A box on a robot's elbow keeps coolant mist and chips away from pneumatic valves and a circuit board. This part closes one of its two long sides.
- Floor and both end walls are one bent steel strip, 2 mm thick and 146 mm wide. The end walls' outer faces are 210 mm apart and 93 mm high, and the outer bend radius is 4 mm.
- A flat frame, 210 × 150 mm, lies on top of the walls and carries the gasket and cover.
- The joints must be tight for good; this side is never opened.
- There is no pressure inside, and no fitting or cable passes through this wall.
- Each box needs two: 600 a year.

The strip is 146 wide and the frame 150, so each side has 2 mm to fill. A flat plate of that thickness, laid against the strip's edges, comes flush with the frame.

It is cut from DC01 sheet, which welds readily to the rest of the box. The outline is 210 × 93, the same as the strip's outer profile, with 4 mm radii at the two lower corners to follow its bends. The plate's edge and the strip's outer face then form one continuous outside corner, easy to weld all round and to clean up before coating.

There are no holes and no flanges: nothing passes through, and every hole would be one more place to seal. One laser cut makes the whole part, and the same blank serves both sides. Powder coating follows after welding, so that it covers the seams.

The model, in FreeCAD:

```python
"""Valve box side."""

import FreeCAD as App
import Part
from FreeCAD import Vector

BOX_SHEET, BOX_BEND = 2, 2
BOX_SIZE = (210, 150, 97)
BOX_RIM = (12, 4)

BOX_END, BOX_SIDE, BOX_WALL_TOP = BOX_SIZE[0] / 2, BOX_SIZE[1] / 2, BOX_SIZE[2] - BOX_RIM[1]
BOX_EDGE = BOX_SIDE - BOX_SHEET

sheet = Part.makeBox(2 * BOX_END, BOX_SHEET, BOX_WALL_TOP, Vector(-BOX_END, BOX_EDGE, 0))
bottom_corners = [
    e for e in sheet.Edges
    if abs(e.CenterOfMass.z) < 0.01 and abs(abs(e.CenterOfMass.x) - BOX_END) < 0.01
]

result = sheet.makeFillet(BOX_BEND + BOX_SHEET, bottom_corners)
Part.show(result)
```
